We need the hub of a small robot's driving wheel, 6,000 a year. Measure from the tyre's middle plane, outboard positive, in mm.

The rubber tyre is 8 wide with a 23.8 bore, and has an inner groove 2 wide and 0.8 deep at its middle. The motor's 5 mm shaft ends at +1; its last 6 mm have two flats, 3 across. A fixed ABS sleeve, 12.8 outside and with a bore that widens evenly outward from 9.23 to 9.37, runs from −7.5 to +1 and is there to carry the wheel; the motor's spigot fills it up to −7.5. The robot's side wall is at +5.6.

Turning is slow, 15 rpm, with up to 22 mN m. A leaning child puts 50 N on the wheel. Any slack on the shaft shows up as lost distance. The wheel must not work its way off.

The hub slides in an ABS sleeve under 50 N, so it is moulded in acetal, which runs well on ABS with a little grease. Its 9 mm nave reaches in to −6.5 and runs in the sleeve. Once 0.12 mm of play a side is taken up, the load passes there and the shaft is spared.

The web, 1.6 mm thick, starts at +1.4 and clears the sleeve's end by 0.4 mm. Six 3 mm holes pierce it.

The bore has flats 3.1 mm across, with four small ribs that stand 2.8 mm apart. They crush on the 3 mm shaft and take up the slack, while the flats carry the torque.

The nave's outer end is at +5, 0.6 mm from the side wall, so the wall keeps the wheel on.

The rim is 24.4 mm across and stretches the tyre by 0.6 mm. A ridge 0.8 mm high fits the tyre's groove. The mould parts on that ridge, and one core forms the whole journal without a seam.

The model, in CadQuery:

```python
"""Wheel hub."""

from math import radians, tan
import cadquery as cq

DRAFT = 1
RIB_DRAFT = 0.5
PLAY = 0.1
ROOT = 0.5
LEAD_IN = 0.3
LEAN, RIB_LEAN = tan(radians(DRAFT)), tan(radians(RIB_DRAFT))
SHAFT_D = 5
SHAFT_FLATS = 3
SHAFT_OUT = 10
FLATS_LONG = 6
MOTOR_FACE = 20
WHEEL_W = 8
TRACK = 58
RIM_D, RIDGE_HIGH, RIDGE_W, HUB_WALL, WEB_AT, NAVE_D, NAVE_IN, NAVE_OUT = 24.4, 0.8, 2, 1.6, 1.4, 9, 6.5, 5
BORE_END, CRUSH_D, CRUSH_PITCH, HUB_PRESS = 1.5, 0.8, 2, 0.2
HUB_HOLES, HUB_HOLE_D, HUB_HOLE_R = 6, 3, 7.6

# The wheel's middle plane is z = 0, and the motor lies towards -z. The nave runs greased in the bracket's sleeve, which takes a
# leaning hand's load off the motor's shaft; it ends close to the tray's wall, which keeps the wheel on
rim, nave, half, web_out = RIM_D / 2, NAVE_D / 2, WHEEL_W / 2, WEB_AT + HUB_WALL
step, slope = SHAFT_OUT - FLATS_LONG - (TRACK / 2 - MOTOR_FACE), half * LEAN
section = [(0, -NAVE_IN), (nave - LEAD_IN, -NAVE_IN), (nave, LEAD_IN - NAVE_IN), (nave + (NAVE_IN + WEB_AT) * RIB_LEAN, WEB_AT),
           (rim - HUB_WALL - 2 * slope, WEB_AT), (rim - HUB_WALL, -half),
           (rim - LEAD_IN - slope, -half), (rim - slope, LEAD_IN - half), (rim, -RIDGE_W / 2), (rim + RIDGE_HIGH, LEAD_IN - RIDGE_W / 2),
           (rim + RIDGE_HIGH, RIDGE_W / 2 - LEAD_IN), (rim, RIDGE_W / 2), (rim - slope, half - LEAD_IN), (rim - LEAD_IN - slope, half),
           (rim - HUB_WALL, half), (rim - HUB_WALL - slope, web_out), (nave, web_out), (nave - slope, NAVE_OUT), (0, NAVE_OUT)]
hub = (
    cq.Workplane("XZ").polyline(section).close().revolve(360, (0, 0, 0), (0, 1, 0))
    # The circles where the web meets the nave and the rim
    .edges(cq.selectors.BoxSelector((-1, -1, WEB_AT - 0.1), (1, 1, web_out + 0.1)))
    .fillet(ROOT)
)
hub = hub.cut(
    cq.Workplane("XY").polarArray(HUB_HOLE_R, 0, 360, HUB_HOLES).circle(HUB_HOLE_D / 2).extrude(half, both=True)
)

# Bore for the two flats of the 28BYJ-48's shaft; it stops on their shoulder, and four crush ribs grip them
bore_r, bore_long = SHAFT_D / 2 + PLAY / 2, BORE_END - step
rib = (
    cq.Workplane("XZ")
    .polyline([(0, 0), (CRUSH_D / 4, 0), (CRUSH_D / 2, CRUSH_D), (CRUSH_D / 2, WHEEL_W), (0, WHEEL_W)])
    .close()
    .revolve(360, (0, 0, 0), (0, 1, 0))
)
ribs = (
    cq.Workplane("XY", origin=(0, 0, step))
    .rarray(CRUSH_PITCH, SHAFT_FLATS - HUB_PRESS + CRUSH_D, 2, 2)
    .eachpoint(lambda loc: rib.val().moved(loc))
)
bore = (
    cq.Workplane("XY", origin=(0, 0, step))
    .box(2 * SHAFT_D, SHAFT_FLATS + PLAY, bore_long, centered=(True, True, False))
    .intersect(cq.Workplane(obj=cq.Solid.makeCone(bore_r, bore_r - bore_long * RIB_LEAN, bore_long, cq.Vector(0, 0, step))))
    .cut(ribs)
)

# Clearance round the shaft on both sides of the bore
clear = SHAFT_D / 2 + PLAY
outer = (
    cq.Workplane("XZ")
    .polyline([(0, BORE_END), (clear, BORE_END), (clear + slope, NAVE_OUT), (0, NAVE_OUT)])
    .close()
    .revolve(360, (0, 0, 0), (0, 1, 0))
)
inner = (
    cq.Workplane("XZ")
    .polyline([(0, -NAVE_IN), (clear + LEAD_IN, -NAVE_IN), (clear, LEAD_IN - NAVE_IN), (clear, step), (0, step)])
    .close()
    .revolve(360, (0, 0, 0), (0, 1, 0))
)

result = hub.cut(bore).cut(outer).cut(inner)
```
